The foot joins a lift's guide post and its sheet cover to a chassis. Datum: chassis top z = 0, lift centre x = 0, post's back y = 0, rear positive.

- Chassis: M4 threads at (-12, 7) and (17, 7); 3 mm dowels at (-21, 7) and (26, 7), 4 mm high. It ends at y = 18.5.
- A case collar, 5.5 high and 2 thick, surrounds the opening x = -25.7 to 30.7, y = -0.7 to 19.2.
- Post: 15 x 8 bar, lower end at z = 6.5, two M4 screws from the front at z = 10.5 and 18.
- Cover: 62 wide inside, centred on x = 2.5, back at y = 25. M4 screws at z = 14: through the back at x = 0 and 24, through the flanks at y = 7.5.
- A ribbon 10 mm wide passes at (-13, 16.5) down into the case, where it hangs in a loop over a drain.

A hand may pull 20 N any way at z = 252. Post and cover are earthed through the foot. Spills happen. 50 a year.

A forward pull of 20 N at 252 mm tips the foot with 5 N m. About the plinth's front edge the two bolts have a 7 mm lever, so each holds about 360 N, little for M4. Alignment is the harder demand. I mill the block from aluminium 6061 and anodise it, with threads, underside and post slot left bare for the earth.

A plinth of 55 x 18.5 stands on the chassis inside the collar. Above z = 6.5 the block widens to 61.3 mm and passes 1 mm above the collar, so drips from its edges fall outside. The ribbon's notch is the exception: it lies open for 5.7 mm inside the collar, and a spill that runs down there gets into the case and must leave by the drain. The block's width of 61.3 mm leaves 0.7 mm in the cover for paint and bend scatter.

The post lies in a slot 15.1 wide between cheeks 4 mm deep, which keep it upright while its screws are tightened. 

Bolt heads are sunk 6 mm. Dowel holes are 3.1 mm. Four sides carry M4 threads 8 mm deep, and a notch 14 mm wide passes the ribbon.

CAD program (CadQuery, mm):

```python
"""Column foot. Its plinth stands on the chassis at z = 0. The post lies in a slot in its front, on y = 0; the column is screwed to its back and flanks."""

import cadquery as cq

CLEAR = {2: 2.4, 2.5: 2.9, 3: 3.4, 4: 4.5, 5: 5.5}  # clearance holes
PITCH = {2: 0.4, 2.5: 0.45, 3: 0.5, 4: 0.7, 5: 0.8}
CHAMFER = 0.5
BASE_L = 280
BASE_Y = 60
CHASSIS_REAR = 192
CHASSIS_T = 4
CHASSIS_Z = 36
CHASSIS_TOP = CHASSIS_Z + CHASSIS_T
SHEET_T = 1.5
COLUMN_W = 65
COLUMN_X = 2.5
COLUMN_BACK = BASE_Y + BASE_L / 2
WALL_Y = COLUMN_BACK - SHEET_T
COLUMN_PLAY = 0.7  # cap and foot between the flanks: room for the powder and the scatter of the bends
CAP_W = COLUMN_W - 2 * SHEET_T - COLUMN_PLAY
BLOCK_W = CAP_W
BLOCK_DEEP = 25
BLOCK_Z = 46.5
BLOCK_TOP = 62
BLOCK_R = 3
BLOCK_Y = WALL_Y - BLOCK_DEEP
PLINTH_W, PLINTH_R, BLOCK_CHEEK, BLOCK_SLOT_PLAY = 55, 2, 4, 0.1
BLOCK_BOLTS, BLOCK_DOWELS, BOLT_SEAT_D, BOLT_SEAT_DEEP = [(-12, 180.5), (17, 180.5)], [(-21, 180.5), (26, 180.5)], 8, 6
DOWEL_FIT = 3.1
DOWEL_DEEP = 6
BLOCK_SCREW_Z = (50.5, 58)
BACK_SCREW_X = (0, 24)
BLOCK_THREAD = 8
FLANK_Y = 181
FLANK_Z = 54
RIBBON_X = -13
RIBBON_NOTCH_W = 14
RIBBON_NOTCH_Y = 187
POST_W = 15
DOWN, FRONT, REAR, LEFT, RIGHT = (0, 0, -1), (0, -1, 0), (0, 1, 0), (-1, 0, 0), (1, 0, 0)


def facing(way, x, y, z):
    """A place whose z axis points along way."""
    return cq.Location(cq.Plane(origin=(x, y, z), xDir=REAR if way[0] else RIGHT, normal=way))


def span(x0, y0, x1, y1, z0, z1, radius):
    """An upright block between two corners, from z0 to z1, with rounded upright edges."""
    return (
        cq.Workplane(origin=((x0 + x1) / 2, (y0 + y1) / 2, z0))
        .rect(x1 - x0, y1 - y0)
        .extrude(z1 - z0)
        .edges("|Z")
        .fillet(radius)
    )


def turned(*outline):
    """A body of revolution about z through (radius, z) corners."""
    return cq.Workplane("XZ").polyline(outline).close().revolve(360, (0, 0, 0), (0, 1, 0)).val()


def drilled(d, depth):
    """The room of a blind hole with its drill point, from z = 0 down."""
    return turned((0, 0), (d / 2, 0), (d / 2, -depth), (0, -depth - 0.3 * d))


def tapped(d, depth):
    """The room of a blind thread and of the tap drill below it."""
    core, deep = d - PITCH[d], depth + 3 * PITCH[d]
    return turned((0, 0), (d / 2, 0), (d / 2, -depth), (core / 2, -depth), (core / 2, -deep), (0, -deep - 0.3 * core))


POST_SCREWS, BACK_SCREWS = [(0, z) for z in BLOCK_SCREW_Z], [(x, FLANK_Z) for x in BACK_SCREW_X]
SIDES = [(LEFT, -1), (RIGHT, 1)]

BLOCK_TAPS = [*[(way, (x, y, z - CHASSIS_TOP)) for way, y, screws in ((FRONT, 0, POST_SCREWS), (REAR, BLOCK_DEEP, BACK_SCREWS)) for x, z in screws],
              *[(way, (COLUMN_X + side * BLOCK_W / 2, FLANK_Y - BLOCK_Y, FLANK_Z - CHASSIS_TOP)) for way, side in SIDES]]

height, slot, mouth = BLOCK_TOP - CHASSIS_TOP, (POST_W + BLOCK_SLOT_PLAY) / 2, CHAMFER - BLOCK_CHEEK
step = BLOCK_Z - CHASSIS_TOP  # the step that passes over the case's collar

plinth = span(COLUMN_X - PLINTH_W / 2, 0, COLUMN_X + PLINTH_W / 2, CHASSIS_REAR - BLOCK_Y, 0, step, PLINTH_R)
ribbon_notch = span(
    RIBBON_X - RIBBON_NOTCH_W / 2, RIBBON_NOTCH_Y - BLOCK_Y,
    RIBBON_X + RIBBON_NOTCH_W / 2, COLUMN_BACK + 10 - BLOCK_Y,
    0, height, 5.5,
)
post_slot = (
    cq.Workplane()
    .polyline([
        (-slot - CHAMFER, -BLOCK_CHEEK), (slot + CHAMFER, -BLOCK_CHEEK), (slot, mouth),
        (slot, 0), (-slot, 0), (-slot, mouth),
    ])
    .close()
    .extrude(height)
)

block = (
    span(COLUMN_X - BLOCK_W / 2, -BLOCK_CHEEK, COLUMN_X + BLOCK_W / 2, BLOCK_DEEP, step, height, BLOCK_R)
    .union(plinth)
    .cut(ribbon_notch)
    .cut(post_slot)
    .faces(">Z")
    .workplane(origin=(0, 0, height))
    .pushPoints([(x, y - BLOCK_Y) for x, y in BLOCK_BOLTS])
    .cboreHole(CLEAR[4], BOLT_SEAT_D, BOLT_SEAT_DEEP)
)
for x, y in BLOCK_DOWELS:
    block = block.cut(cq.Workplane(obj=drilled(DOWEL_FIT, DOWEL_DEEP).moved(facing(DOWN, x, y - BLOCK_Y, 0))))
for way, place in BLOCK_TAPS:
    block = block.cut(cq.Workplane(obj=tapped(4, BLOCK_THREAD).moved(facing(way, *place))))

result = block
```
